Inside the left door of a freezer, a spring presses this part down on a fixed pin. As the door opens, the part must climb; let go, it drives the door shut.

- Slides up and down in a square tube, 22 mm inside with 1.5 mm corner radii, and turns with it.
- Surrounds a fixed 12 mm shaft.
- The pin is 5 mm thick, hardened, and stands 4 mm out on both sides of the shaft.
- Seen from above, the door opens clockwise, to 115°.
- The spring rests on top, 15.2 mm above the pin's axis when the door is shut. It presses with 400 N there and 14 N more for each mm of climb. Climb at most 14 mm.
- Closing torque of at least 2 N·m from 80° down to shut.
- Wide open, the door must stay until pushed.
- Greased once; years of daily use. 1,500 a year.

Spring force times slope gives the torque. Two opposite ramps with a lead of 48 mm a turn give 400 x 48 / 2π = 3.1 N·m without friction. On the pin, about 8 mm from the axis, the slope is 44°. With 0.1 friction on the greased ramp about 2.5 N·m is left. Rubbing in the tube and at the spring's ends takes some of that, so the 2 N·m is to be tested.

The ramp drives the door at full slope up to about 80°. There the pin starts to roll over the ramp's edge, and from about 90°, after 11.3 mm of climb, it lies under the flat underside, where nothing drives the door. From about 97° it sinks into a notch, which draws the door on towards 115°. There the notch is 0.6 mm deep and holds the door until someone pushes.

A round pin would touch a plain helical ramp at one point only. The ramp is therefore slightly hollowed across its width, so that the pin bears along its length.

Such faces are slow to mill, so the cam is investment-cast in 42CrMo4 and hardened against wear. Outside it is a 21.4 mm square, with 0.3 mm of play to each wall, and 4 mm corners that clear the tube's. The bore is 12.4 mm.

The model, in FreeCAD:

```python
"""Left cam. Z = 0 is its underside; with the door shut, the pin's axis lies along X, 8.8 mm above that."""

import math
import FreeCAD as App
import Part
from FreeCAD import Vector

PIN_D = 12
SWING = 115
TUBE = 25
CAM_H = 24
CAM_BORE = PIN_D / 2 + 0.2
CAM_LEAD = 48
CAM_RAMP = 96
NOTCH_R = 8
NOTCH = 0.6
Z = Vector(0, 0, 1)


def pin_rise(r):
    """How far over the cross pin's axis the ramp lies, at radius r."""
    return 2.5 * math.hypot(1, CAM_LEAD / (2 * math.pi * r))


def make_right_cam():
    """Turns with the door and climbs the fixed cross pin on two greased ramps; past them a notch holds the door wide open."""
    lead = Part.makeHelix(CAM_LEAD, CAM_LEAD * (CAM_RAMP + 30) / 360, 11)
    # hollowed, so that the round pin bears along its length
    points = [Vector(r, 0, pin_rise(r) - pin_rise(CAM_BORE)) for r in (5, CAM_BORE, 8, 10, 13, 17)]
    face = Part.BSplineCurve()
    face.interpolate(points)
    sides = Part.makePolygon([points[-1], Vector(17, 0, -20), Vector(5, 0, -20), points[0]])
    profile = Part.Wire([face.toShape()] + sides.Edges)
    ramp = Part.Wire(lead.Edges).makePipeShell([profile], True, True)

    side = TUBE - 3.6
    part = Part.makeBox(side, side, CAM_H, Vector(-side / 2, -side / 2, 0))
    part = part.makeFillet(4, [e for e in part.Edges if e.BoundBox.ZLength > 1])
    part = part.cut(Part.makeCylinder(CAM_BORE, CAM_H))
    for angle in (-CAM_RAMP, 180 - CAM_RAMP):
        part = part.cut(ramp.rotated(Vector(), Z, angle))
    notch = Part.makeCylinder(NOTCH_R, 2 * TUBE, Vector(-TUBE, 0, NOTCH - NOTCH_R), Vector(1, 0, 0))
    part = part.cut(notch.rotated(Vector(), Z, -SWING))
    return part.removeSplitter()


result = make_right_cam().mirror(Vector(), Vector(1, 0, 0))
Part.show(result)
```
